The output shaft of a screwdriver takes 15 Nm from three planet gears and turns the bit, under 200 N of push. Heights are from its tip. Two 12 x 24 x 6 mm bearings with a 4 mm spacer fill 27.1 to 43.1 mm, with a 12 x 1 circlip below. Their fixed holder, 21 mm in bore behind them, ends at 45 mm. The planets, 12 mm across and 9.9 mm wide, run from 49.4 mm on 4 x 15.8 mm pins, 9.5 mm off the axis, inside a 29.3 mm toothed bore. A sun gear, 9 mm across, comes in from the rear; its 6.46 mm pilot reaches down to 28.6 mm. A washer of 12.3 mm bore lies on the rear face. Bits are 1/4 inch, ISO 1173 E 6.3, with a groove 9.5 mm from their end, locked by two 3 mm balls under a sliding sleeve of 11.5 mm bore, which a 1 mm wire ring stops at the tip. That bore ends at 7.5 mm; when the sleeve is pushed back 4 mm to free the balls, the bore's end stops on the shaft. The gears' grease must not reach the bit. Yearly: 1,000.

Shaft and planet carrier are one piece, because a joint between them would have to hold 15 Nm in very little room. Journals, pin holes and ball seats all need hardness, so it is 16MnCr5, turned, milled, broached, case-hardened and ground.

- **Carrier:** two cheeks, 3.8 and 2.7 mm thick, hold each pin at both ends in 3.99 mm holes. The planets enter through side windows 10.1 mm high. Small holes below the pins let them be knocked out.
- **Journal:** 12.01 mm for the bearings. The stem in front is 11.97 mm, so they slide over it.
- **Socket:** 6.4 mm across flats and 14 mm deep, with an undercut where the broach runs out. About 2 mm of solid floor keeps the grease behind it.
- **Ball holes:** 4.5 mm from the tip, ending in a 2.6 mm mouth that a ball can't pass.

At the socket, 11.4 mm outside, nominal shear is about 63 MPa, away from the ball holes and the wire ring's groove.

The part in build123d (millimetres):

```python
"""Spindle. Bit socket below, output carrier above; the socket's floor keeps the grease in."""

from math import cos, radians, sin, sqrt, tan
from build123d import *

LEAD_IN = 0.3  # chamfer on bores, spigots and shaft ends
EDGE = 0.2  # here only a tolerance, to find the corners that are blended
DRILL_POINT = 118
NOSE_Z = 25
FRONT_WALL_T = 2
BEARING_CARRIER_Z = NOSE_Z + FRONT_WALL_T
BEARING_CARRIER_L = 18
BEARING_W = 6
BEARING_Z = BEARING_CARRIER_Z + 0.1  # the lower bearing's front face
SPACER_L = 4
UPPER_BEARING_Z = BEARING_Z + BEARING_W + SPACER_L
SHOULDER_Z = UPPER_BEARING_Z + BEARING_W
SHAFT_CLIP_T, SHAFT_GROOVE_D, GROOVE_W = 1, 11.5, 1.1  # DIN 471 12 x 1; it takes the bit's thrust to the lower bearing
SHAFT_CLIP_Z = BEARING_Z - SHAFT_CLIP_T
PLANETS = 3
WIDE_CIRCLE_R = 9.5
SUN_PILOT_L = 21
LONG_PIN_L = 15.8
PIN_HOLE_D = 3.99  # press fit, ground in the spindle: 460 MPa at the hole's edge
WIDE_WINDOW_L = 10.1
CARRIER_Z = BEARING_CARRIER_Z + BEARING_CARRIER_L + 0.5
LOWER_CHEEK_T, UPPER_CHEEK_T = 3.8, 2.7
CORE_D, LOBE_R, LOBE_BLEND_R = 23, 4, 4.5
WINDOW_W, WINDOW_CORNER_R, WINDOW_FLOOR_R = 13.8, 2.1, 2.2
SUN_ROOM_D, KNOCK_OUT_D = 9.6, 2.5
WASHER_SEAT_D, WASHER_SEAT_L = 12, 0.4
WINDOW_Z = CARRIER_Z + LOWER_CHEEK_T
CARRIER_TOP_Z = WINDOW_Z + WIDE_WINDOW_L + UPPER_CHEEK_T
SPINDLE_L = CARRIER_TOP_Z + WASHER_SEAT_L
SPINDLE_D = 12.01  # 12 k5 at its upper limit
STEM_D = 11.97  # the bearings slide over it
ABUTMENT_D = 15
CHUCK_D = 11.4
SOCKET_AF = 6.4  # takes 1/4 inch bits to ISO 1173 E 6.3
BIT_GROOVE = 9.5  # from the bit's end to its groove
BALL_D, BALL_Z = 3, 4.5
BALL_ANGLES = (0, 180)
BALL_HOLE_D, BALL_SEAT_D, BALL_MOUTH_D = 3.1, 2.9, 2.6  # the seat starts below the ball's middle, where it can't wedge
BALL_R = 4.15  # in its spherical seat the ball lies 0.1 under the sleeve's land, and 0.5 deep in the bit's groove
BALL_SEAT_R = BALL_R - sqrt(BALL_D ** 2 - BALL_SEAT_D ** 2) / 2
BALL_LIP_R = BALL_R - sqrt(BALL_D ** 2 - BALL_MOUTH_D ** 2) / 2  # the seat ends on a land, 0.2 behind the socket's flat
SOCKET_DEPTH = BALL_Z + BIT_GROOVE
SOCKET_MOUTH_D = 7.6
CHIP_ROOM_D, CHIP_ROOM_L = 7.6, 2.5  # the broach runs out in this undercut, over the flat floor on which the bit seats
SPINDLE_BORE, SPINDLE_BORE_Z = 6.3, 18
PILOT_SEAT_D, PILOT_SEAT_L = 6.5, SUN_PILOT_L + 1
WIRE_D, STOP_RING_Z = 1, 1.5  # the sleeve's ramp presses this ring into its groove
SLEEVE_D = 15
SLEEVE_TRAVEL = 4
LAND_END = 7.5
CHUCK_L = LAND_END + SLEEVE_TRAVEL
SPINDLE_GROOVES = [
    (STOP_RING_Z - WIRE_D / 2, CHUCK_D - WIRE_D),
    (SHAFT_CLIP_Z - (GROOVE_W - SHAFT_CLIP_T) / 2, SHAFT_GROOVE_D),
]
UP = (Align.CENTER, Align.CENTER, Align.MIN)
DOWN = (Align.CENTER, Align.CENTER, Align.MAX)


def polar(r, angle):
    return r * cos(radians(angle)), r * sin(radians(angle))


def point_length(d):
    """Height of a drill's cone where it is d across."""
    return d / 2 / tan(radians(DRILL_POINT / 2))


def half_section(*corners):
    """The half section of a round piece, from its (diameter, z) corners."""
    with BuildSketch(Plane.XZ) as section:
        Polygon(*[(d / 2, z) for d, z in corners], align=None)
    return section.sketch


def ring_section(bore, outside, length, edge=0, z=0):
    """The half section of a plain ring, its four edges chamfered if edge is given."""
    with BuildSketch(Plane.XZ) as section:
        with Locations((bore / 2, z)):
            Rectangle((outside - bore) / 2, length, align=Align.MIN)
        if edge:
            chamfer(section.vertices(), edge)
    return section.sketch


def drilled_section(d, start, end):
    """The half section of a blind hole along z, with the drill's point beyond its end."""
    tip = end + point_length(d) * (1 if end > start else -1)
    return half_section((0, start), (d, start), (d, end), (0, tip))


def hexagon(across_flats):
    """A hexagon with a flat toward +x."""
    with BuildSketch() as shape:
        RegularPolygon(across_flats / 2, 6, major_radius=False, rotation=30)
    return shape.sketch


def output_carrier_outline():
    """A disc with a lobe round each planet pin."""
    with BuildSketch() as shape:
        Circle(CORE_D / 2)
        with PolarLocations(WIDE_CIRCLE_R, PLANETS):
            Circle(LOBE_R)
        fillet([v for v in shape.vertices() if abs(Vector(v).length - CORE_D / 2) < EDGE], LOBE_BLEND_R)
    return shape.sketch


def ball_hole_section():
    """The half section of a ball's hole along z: plain outside, then the spherical seat and its mouth."""
    with BuildSketch(Plane.XZ) as section:
        with BuildLine():
            Polyline((BALL_MOUTH_D / 2, BALL_LIP_R), (BALL_MOUTH_D / 2, 0), (0, 0), (0, CHUCK_D), (BALL_HOLE_D / 2, CHUCK_D),
                     (BALL_HOLE_D / 2, BALL_SEAT_R + point_length(BALL_HOLE_D - BALL_SEAT_D)), (BALL_SEAT_D / 2, BALL_SEAT_R))
            RadiusArc((BALL_SEAT_D / 2, BALL_SEAT_R), (BALL_MOUTH_D / 2, BALL_LIP_R), BALL_D / 2)
        make_face()
    return section.sketch


def evenly(count, start=0):
    return [start + k * 360 / count for k in range(count)]


PLANET_ANGLES = evenly(PLANETS)


def radial_plane(r, angle, z):
    """A plane at radius r that faces away from the axis."""
    return Plane(origin=(*polar(r, angle), z), x_dir=(*polar(1, angle + 90), 0), z_dir=(*polar(1, angle), 0))


journal_z = SHAFT_CLIP_Z + SHAFT_CLIP_T / 2
with BuildPart() as spindle:
    revolve(half_section(
        (0, 0), (CHUCK_D - 2 * LEAD_IN, 0), (CHUCK_D, LEAD_IN), (CHUCK_D, CHUCK_L), (STEM_D, CHUCK_L), (STEM_D, journal_z),
        (SPINDLE_D, journal_z), (SPINDLE_D, SHOULDER_Z), (ABUTMENT_D, SHOULDER_Z), (ABUTMENT_D, CARRIER_Z),
        (WASHER_SEAT_D, CARRIER_Z), (WASHER_SEAT_D, SPINDLE_L), (0, SPINDLE_L)), Axis.Z)
    for z, root_d in SPINDLE_GROOVES:
        revolve(ring_section(root_d, SLEEVE_D, GROOVE_W, z=z), Axis.Z, mode=Mode.SUBTRACT)
    # carrier, with a window for each planet
    extrude(Plane.XY.offset(CARRIER_Z) * output_carrier_outline(), CARRIER_TOP_Z - CARRIER_Z)
    for angle in PLANET_ANGLES:
        with BuildSketch(radial_plane(WINDOW_FLOOR_R, angle, WINDOW_Z + WIDE_WINDOW_L / 2)):
            RectangleRounded(WINDOW_W, WIDE_WINDOW_L, WINDOW_CORNER_R)
        extrude(amount=CORE_D, mode=Mode.SUBTRACT)
    # each pin stops on a floor, through which it can be knocked out
    with Locations((0, 0, CARRIER_TOP_Z)), PolarLocations(WIDE_CIRCLE_R, PLANETS):
        CounterSinkHole(PIN_HOLE_D / 2, PIN_HOLE_D / 2 + LEAD_IN, LONG_PIN_L, 90)
        Hole(KNOCK_OUT_D / 2, CARRIER_TOP_Z - CARRIER_Z)
    # room for the sun, and the bore for its pilot
    with Locations((0, 0, SPINDLE_L)):
        CounterSinkHole(SUN_ROOM_D / 2, SUN_ROOM_D / 2 + LEAD_IN, SPINDLE_L - WINDOW_Z, 90)
    revolve(drilled_section(SPINDLE_BORE, WINDOW_Z, SPINDLE_BORE_Z), Axis.Z, mode=Mode.SUBTRACT)
    revolve(half_section(
        (0, WINDOW_Z), (PILOT_SEAT_D + 2 * LEAD_IN, WINDOW_Z), (PILOT_SEAT_D, WINDOW_Z - LEAD_IN),
        (PILOT_SEAT_D, WINDOW_Z - PILOT_SEAT_L), (0, WINDOW_Z - PILOT_SEAT_L)), Axis.Z, mode=Mode.SUBTRACT)
    # bit socket
    Cone(SOCKET_MOUTH_D / 2, 0, SOCKET_MOUTH_D / 2, align=UP, mode=Mode.SUBTRACT)
    extrude(hexagon(SOCKET_AF), SOCKET_DEPTH, mode=Mode.SUBTRACT)
    with Locations((0, 0, SOCKET_DEPTH)):
        Cylinder(CHIP_ROOM_D / 2, CHIP_ROOM_L, align=DOWN, mode=Mode.SUBTRACT)
    ball_hole = revolve(ball_hole_section(), Axis.Z, mode=Mode.PRIVATE)
    with Locations(*[radial_plane(0, angle, BALL_Z) for angle in BALL_ANGLES]):
        add(ball_hole, mode=Mode.SUBTRACT)

result = spindle.part
```
